A diffraction grating sets the wavelength of an optical instrument by its angle; 0.02° of slip already shifts the reading by 0.5 nm. This part joins the grating's mount to the motor shaft.

- z = 0 is the seat, in mm. A 2 mm plate lies on it, and three 3 mm jack screws press on that plate, up to 14.5 from the axis.
- Two M3 screws at 8.5/-6 and 8.5/6 clamp mount and plate down. Their tips reach z -4.5.
- The shaft is 5.99 thick and ends at z -2. A flat, 0.5 deep, runs from there to z -16.
- Four screw heads, 5.5 wide, stand 14 from the axis, with tops at z -13. They pass below as the part turns 48°.
- A spring loads it with up to 0.1 N m.
- It stands just below the light path and must be dark.
- It must come off the shaft for service.
- 3,000 a year.

The part turns with the grating, so it should be light, and it is round. That points to 6061 aluminium, turned and black anodised.

The table is 34 mm across: the outermost jack screw reaches 16 mm from the axis and still has support. It is 4 mm thick, enough for the M3 threads.

A hub 16 mm in diameter and 10 mm long grips the shaft in a 6 mm bore, with 0.01 mm of play. Anodising would narrow the bore by about as much, and the table would then jam on the shaft, so the bore must be plugged in the bath and stay bare. Halfway down the hub a radial M3 thread takes a set screw that bears on the shaft's flat, so the torque does not rest on friction alone. The hub's wall gives that thread 5 mm.

The hub's diameter also keeps clear of its neighbours. It passes the motor's screw heads with 3.2 mm to spare, and the tips of the clamping screws come out beside it, not into it.

The part in CadQuery (millimetres):

```python
"""Grating table."""

import cadquery as cq

MOUNT_HOLES = [(8.5, -6), (8.5, 6)]
TABLE_D = 34
TABLE_T = 4
SPINDLE_D = 6
HUB_D = 16
HUB_L = 10

SET_SCREW_Z = -TABLE_T - HUB_L / 2

set_screw = (
    cq.Workplane("YZ", origin=(0, 0, SET_SCREW_Z))
    .circle(3 / 2)
    .extrude(HUB_D)
)

result = (
    cq.Workplane("XY")
    .circle(TABLE_D / 2)
    .extrude(-TABLE_T)
    .faces("<Z")
    .workplane()
    .circle(HUB_D / 2)
    .extrude(HUB_L)
    .faces(">Z")
    .workplane(origin=(0, 0, 0))
    .hole(SPINDLE_D)
    .pushPoints(MOUNT_HOLES)
    .hole(3, TABLE_T)
    .cut(set_screw)
)
```
